A robot backs up to a dock to charge. This part is the pole that the dock's sprung pin touches, on the robot's outer wall.

Requirements:
- Carry 10 A, with a 15 A fuse in the line.
- The pin may land up to 10 mm off centre, and must not catch on an edge.
- The wall is plastic, 3 mm thick, with a 6.6 hole and a 3 mm insulating strip behind it. Behind these come an M6 nut 5.2 high, a cable lug 1 thick for M6, and an M6 lock nut to ISO 7040, up to 8 high.
- The nearest neighbour on the wall begins 26 mm from the hole's centre.
- Touched at every docking, in indoor air; it must not tarnish.
- Two per robot, 300 a year.

Copper carries the current, and nickel plating keeps the touched face from tarnishing. Head and stud are turned from one bar, so there is no joint between them.

The head is 30 across and 3 thick. A 1 mm chamfer leaves a flat of 28, so a pin 10 mm off centre still lands 4 mm inside its edge, and the rim has no sharp corner.

The M6 stud is 22 long: wall, strip, nut, lug and lock nut add up to 3 + 3 + 5.2 + 1 + 8 = 20.2, and the full thread comes 1.1 out of the lock nut. A stud of 20 would end 0.2 inside that nut, and its full thread 0.9 inside, so the nut's nylon ring would grip only in part. Under the head a relief 2 long and 4.6 across lets the thread run out and the head lie flat. This is the smallest section, 16.6 mm², and sees 0.6 A/mm² at 10 A.

The model, in build123d:

```python
"""Contact. A charging contact with an M6 stud."""

from build123d import *

CONTACT_D = 30
CONTACT_T = 3
CONTACT_STUD = 22


def cornered(points):
    """A polygon through (x, y, corner radius)."""
    with BuildSketch() as shape:
        with BuildLine():
            Polyline(*[p[:2] for p in points], close=True)
        make_face()
        for x, y, r in points:
            if r:
                fillet(shape.vertices().sort_by_distance((x, y, 0))[0], r)
    return shape.sketch


def turned(profile):
    """A solid of revolution about z, through (radius, z) or, at a rounded corner, (radius, z, corner radius)."""
    with BuildPart() as body:
        with BuildSketch(Plane.XZ):
            add(cornered([(*p, 0)[:3] for p in profile]))
        revolve(axis=Axis.Z)
    return body.part


r, t = CONTACT_D / 2, CONTACT_T
with BuildPart() as contact:
    add(turned([(0, -CONTACT_STUD), (2.3, -CONTACT_STUD), (3, 0.7 - CONTACT_STUD), (3, -2), (2.3, -2), (2.3, 0), (r, 0), (r, t - 1), (r - 1, t), (0, t)]))

result = contact.part
```
